A vacuum gripper hangs below a robot's wrist on a slim stem, so that it can set cartons beside taller ones. Design the stem itself. Two end flanges already exist; their outer faces are 330 mm apart, and each has a 21.37 mm socket that starts 2 mm outside that face and ends 22 mm inside it, in a 30 mm hub. Each hub has two opposite holes for 4 mm pins, 15 mm from that face.

When the arm swings a full load of 20 kg, the stem bends with up to 50 N m at the upper flange, in any direction. It also turns the carton, and the two flanges must never slip against each other. A vacuum sensor 9.2 mm across stands in the lower end, and its 2.5 mm lead runs up inside. Food cartons pass below, and the stem is wiped daily. 300 a year.

Welding the flanges on would soften the tube exactly where it bends most. So they are pressed on and pinned, and the stem is one plain piece of drawn 304 tube, 22 x 5 mm. Its 12 mm bore passes sensor and lead.

The ends are turned to 21.4 mm over 25 mm, which gives 0.03 mm of interference in the sockets. With 2 mm beyond each face the stem is 334 mm long. Each turned end runs 1 mm past its hub, so the hub never rides on the step.

At the turned seat the section modulus is 867 mm³, so 50 N m makes 58 MPa. The pin holes lie in this seat, and at their edges the stress is about three times as high: 174 MPa, if the hub carried none of it. Even soft 304 yields only at about 205 MPa, so the stem holds.

Against slipping, two 4 mm pins go in from opposite sides at each end, 15 mm from the face. Their holes are drilled and reamed through those of the hub once the flange is pressed on, so that they line up. They pass through one wall only, which keeps the bore free for the lead, and they lie inside the hub.

CAD program (build123d, mm):

```python
"""Stem. No weld weakens it where it bends most."""

import math
from types import SimpleNamespace as Sizes
from build123d import *

BEARING_GRIP = 0.015  # the pins' holes are reamed this much under 4 mm, for a press fit
LEAD_IN = 0.5
DRILL_POINT = 118
STEM_D = 22
STEM_WALL = 5
STEM_LEN = 330
STEM_HUB = (30, 22)
STEM_SEAT, STEM_SUNK, STEM_PIN, STEM_PIN_Z = 21.4, 2, (4, 8), 15  # turned ends, pressed in and pinned
Y = Vector(0, 1, 0)
CUT = Mode.SUBTRACT


def tan(a):
    return math.tan(math.radians(a))


def outline(points, plane=Plane.XY):
    with BuildSketch(plane) as sketch:
        with BuildLine():
            Polyline(*points, close=True)
        make_face()
    return sketch.sketch


def half_section(points):
    """Radius and height, to be revolved about z."""
    return outline(points, Plane.XZ)


def stepped(steps, side, lead=LEAD_IN):
    """The contour of a turned outside (side 1) or bore (-1) from (height, diameter) steps, each outer corner with its lead-in."""
    points = []
    for k, ((z0, d), (z1, after)) in enumerate(zip(steps, steps[1:])):
        before = steps[k - 1][1] if k else None
        c0, c1 = (lead if other is None else max(0, min(lead, side * (d - other) / 2)) for other in (before, after))
        points += [(d / 2 - side * c0, z0), (d / 2, z0 + c0), (d / 2, z1 - c1), (d / 2 - side * c1, z1)]
    return [p for k, p in enumerate(points) if k == 0 or math.dist(p, points[k - 1]) > 1e-6]


def turned(outside, bore, lead=LEAD_IN):
    return half_section(stepped(outside, 1, lead) + stepped(bore, -1, lead)[::-1])


def drilled(spots, way, d, depth, **more):
    """Holes that enter at the spots and run along the way."""
    return Sizes(**{**dict(spots=[Vector(p) for p in spots], way=way, d=d, depth=depth, through=True, tap=0, ream=0, size_depth=depth, sink=None, cone=0), **more})


def reamed(spots, way, d, depth, through=False):
    return drilled(spots, way, round(d) - 0.2, depth if through else depth + 1, ream=d, size_depth=depth, through=through)


def make_holes(*sets):
    """Cuts sets of holes into the piece that is being built."""
    for h in sets:
        r = (h.tap or h.ream or h.d) / 2
        mouth = [(h.sink[0] / 2, 0), (h.sink[0] / 2, -h.sink[1]), (r, -h.sink[1])] if h.sink else [(h.cone / 2, 0), (r, r - h.cone / 2)] if h.cone else [(r, 0)]
        rest = [(h.d / 2, -h.size_depth), (h.d / 2, -h.depth)] if h.size_depth < h.depth else []
        end = [*rest, (0, -h.depth - (0 if h.through else h.d / 2 / tan(DRILL_POINT / 2)))]
        tool = Solid.revolve(half_section([(0, 0), *mouth, (r, -h.size_depth), *end]).face(), 360, Axis.Z)
        with Locations(*[Location(Plane(p, z_dir=-h.way)) for p in h.spots]):
            add(tool, mode=CUT)


def stem_pin_holes(d, depth, *heights):
    """Through one wall only: the sensor's lead runs up the bore."""
    return [reamed([(0, side * d / 2, z) for z in heights], -Y * side, STEM_PIN[0] - BEARING_GRIP, depth, True) for side in (-1, 1)]


def stem_steps():
    seat, ends = STEM_HUB[1] + 1, (-STEM_SUNK, STEM_LEN + STEM_SUNK)
    return [(ends[0], STEM_SEAT), (seat, STEM_D), (STEM_LEN - seat, STEM_SEAT), (ends[1], None)], [(ends[0], STEM_D - 2 * STEM_WALL), (ends[1], None)]


def stem_holes():
    return stem_pin_holes(STEM_D, STEM_WALL + 0.5, STEM_PIN_Z, STEM_LEN - STEM_PIN_Z)


with BuildPart() as stem:
    revolve(turned(*stem_steps()), Axis.Z)
    make_holes(*stem_holes())

result = stem.part
```
